We need the upper cover for one end of a spraying quadcopter's body, 4,000 a year. It keeps spray out of the body and is the seat of a liquid tank.

Datum: craft centre, arm plane; x across, y outward, z up. The body's top is at z = 34, with corners (±207, 88), (±207, 145), (±224.5, 163), (±97.5, 290). It has pilots for 2.9 mm screws at (±61, 93), (±128, 222), (±103, 276.5) and (±201.5, 141).

The tank's lower part, 222 x 152 mm with R50 corners, hangs through at y = 197 in a well with 2 mm of play, whose wall is 2.5 mm thick at the top. Its shoulder must rest at z = 40. Above that its flank runs from (±147, 94) to (±175, 214). The full tank weighs 125 N, and twice that in a hard landing.

A nose cover is screwed on along y at x = ±88, z = 50, against a face at y = 289.

A wide plate with a raised seat suits an open-and-shut moulding. PA6-GF30 keeps it stiff under a tank that may stand there for months.

The plate is 2.5 mm thick. Round the well a rim about 3 mm wide rises to z = 40, right above the body's well wall. The tank's 250 N therefore goes down into that wall as plain pressure, and the thin plate hardly bends. A small chamfer on the rim's inner edge leads the tank in.

Two tabs, 12 mm wide and 3 mm thick, take the nose cover's screws in slots that open upward, so the mould needs no slides for them.

Over each arm a hollow, twisted cheek rises beside the tank's flank and stays 3 to 4 mm clear of it. The outermost screw on each side sits at the bottom of a well through the cheek, so all eight go in from above.

Each cheek's outline meets the body's side at y = 137 and follows the body's edge round the inward corner at (±207, 145), so that its 2.5 mm wall stands on the body's wall there and keeps spray out. A cheek that ran straight across would overhang that corner by up to 4.5 mm, and leave a gap about 14 mm long and 2 mm wide inside its wall, open from below.

The model, in build123d:

```python
"""Deck cover. Closes the end body from above; the tank's shoulder rests on the rim round the well."""

import math
from build123d import *

DRAFT = 0.6
SKIN_DRAFT = 1.0
LEAD_IN = 0.5
M3, M4, M5 = 3, 4, 5
CLEARANCE = {M3: 3.4, M4: 4.5, M5: 5.5}
BODY_TOP = 34
BODY_WALL = 3.2
BODY_INNER, BODY_OUTER, BODY_SIDE = 88, 290, 207
BODY_KINK, BODY_CORNER, BODY_SHOULDER = (BODY_SIDE, 145), (224.5, 163), (97.5, BODY_OUTER)
ARM_FACE = sum(BODY_CORNER) / math.sqrt(2)
DECK_SCREWS = [(61, 93), (128, 222), (103, 276.5)]
CHEEK_SCREW = (201.5, 141)
DECK, DECK_CORNER, SEAT_Z = 2.5, (174, BODY_INNER), 40
CHEEK = ([(148.7, BODY_TOP), (179, BODY_TOP), (153, 90), (149.8, 90)], [(24.3, BODY_TOP), (-58, BODY_TOP), (19.5, 78), (23.2, 78)])
CHEEK_ROOM = ([(151.2, 33), (176.3, 33), (154.3, 80), (152.2, 80)], [(21.3, 33), (-54.5, 33), (17.5, 74), (20.3, 74)])
CHEEK_WELL_D = 6.2
CHEEK_TURN = (BODY_SIDE, 137)  # from here a cheek follows the body's edge, so that its hollow is shut from below
NOSE_SCREW, NOSE_TAB_Y, NOSE_TAB = (88, 50), 286, (12, 3, 55)  # x, z; face; width, thickness, top
BELLY_Y, TANK_BELLY, TANK_BELLY_R, WELL_PLAY = 197, (222, 152), 50, 2
BASE = (Align.CENTER, Align.CENTER, Align.MIN)


def both_sides(half):
    """The points of the +x half, and back along their mirror images."""
    return [*half, *[(-x, y) for x, y in reversed(half) if x]]


def across(y):
    """The upright plane at y that looks toward -y, with x and z as its axes."""
    return Plane.XZ.offset(-y)


def outline(points, plane=Plane.XY):
    with BuildSketch(plane) as shape:
        Polygon(*points, align=None)
    return shape.sketch


def oblong(width, height, radius=0, at=(0, 0), plane=Plane.XY):
    with BuildSketch(plane) as shape:
        with Locations(at):
            RectangleRounded(width, height, radius) if radius else Rectangle(width, height)
    return shape.sketch


def drafted(sketch, height, angle=DRAFT):
    """The sketch drawn out by height, its sides leaning in by angle (out, if negative)."""
    base = Plane(sketch.face())
    with BuildPart() as prism:
        extrude(sketch, amount=height)
        sides = [face for face in prism.faces() if abs(face.normal_at().dot(base.z_dir)) < 0.5]
        draft(sides, Plane(base.origin, z_dir=base.z_dir * height), angle)
    return prism.part


def post(d, at, z0, z1, angle=DRAFT):
    """An upright boss or core pin, d across at z0 and narrowing toward z1."""
    with BuildPart() as pin:
        with Locations(Plane((*at, z0), z_dir=(0, 0, z1 - z0))):
            Cone(d / 2, d / 2 - abs(z1 - z0) * math.tan(math.radians(angle)), abs(z1 - z0), align=BASE)
    return pin.part


BODY_PLAN = [(BODY_SIDE, BODY_INNER), BODY_KINK, BODY_CORNER, BODY_SHOULDER]


def belly_outline(grow, z=0):
    """The section of the tank's lower half, grown all round."""
    return oblong(*(size + 2 * grow for size in TANK_BELLY), TANK_BELLY_R + grow, (0, BELLY_Y), Plane.XY.offset(z))


CHEEK_PLAN = both_sides([DECK_CORNER, CHEEK_TURN, *BODY_PLAN[1:]])


def cheeks(sections, inset):
    """Both cheeks, or the rooms in them."""
    with BuildSketch(Plane.XY.offset(BODY_TOP)) as plan:
        Polygon(*CHEEK_PLAN, align=None)
        if inset:
            offset(amount=-inset, kind=Kind.INTERSECTION)
    with BuildPart() as pair:
        loft([outline(sections[0], across(BODY_INNER - 1)), outline(sections[1], Plane.YZ.rotated((0, 0, 45)).offset(ARM_FACE + 1))], ruled=True)
        add(drafted(plan.sketch, 2 * BODY_TOP, SKIN_DRAFT), mode=Mode.INTERSECT)
        if inset:
            add(post(CHEEK_WELL_D + 3, CHEEK_SCREW, BODY_TOP, 2 * BODY_TOP, -SKIN_DRAFT), mode=Mode.SUBTRACT)
        mirror(about=Plane.YZ)
    return pair.part


tab_w, tab_t, tab_top = NOSE_TAB
with BuildPart() as deck:
    add(drafted(outline(both_sides(BODY_PLAN), Plane.XY.offset(BODY_TOP)), DECK, SKIN_DRAFT))
    add(cheeks(CHEEK, 0))
    add(cheeks(CHEEK_ROOM, DECK), mode=Mode.SUBTRACT)
    add(drafted(belly_outline(WELL_PLAY + BODY_WALL + 0.5, BODY_TOP), SEAT_Z - BODY_TOP, SKIN_DRAFT))
    add(drafted(belly_outline(WELL_PLAY + 0.3, SEAT_Z), BODY_TOP - SEAT_Z, -SKIN_DRAFT), mode=Mode.SUBTRACT)
    chamfer(deck.faces().filter_by(Plane.XY).filter_by_position(Axis.Z, SEAT_Z - 0.1, SEAT_Z + 0.1)[0].inner_wires()[0].edges(), LEAD_IN)
    for x in (NOSE_SCREW[0], -NOSE_SCREW[0]):  # forks for the nose cover's screws
        add(drafted(oblong(tab_w, tab_t, at=(x, NOSE_TAB_Y + tab_t / 2), plane=Plane.XY.offset(BODY_TOP)), tab_top - BODY_TOP))
        fork = oblong(CLEARANCE[M3] - 0.2, 2 * tab_t, at=(x, NOSE_TAB_Y + tab_t / 2), plane=Plane.XY.offset(NOSE_SCREW[1] - CLEARANCE[M3] / 2))
        add(drafted(fork, tab_w, -SKIN_DRAFT), mode=Mode.SUBTRACT)
    add([post(CHEEK_WELL_D, at, BODY_TOP + DECK, 2 * BODY_TOP, -SKIN_DRAFT) for at in both_sides([CHEEK_SCREW])], mode=Mode.SUBTRACT)
    with Locations(both_sides([*DECK_SCREWS, CHEEK_SCREW])):
        Hole(CLEARANCE[M3] / 2)

result = deck.part
```
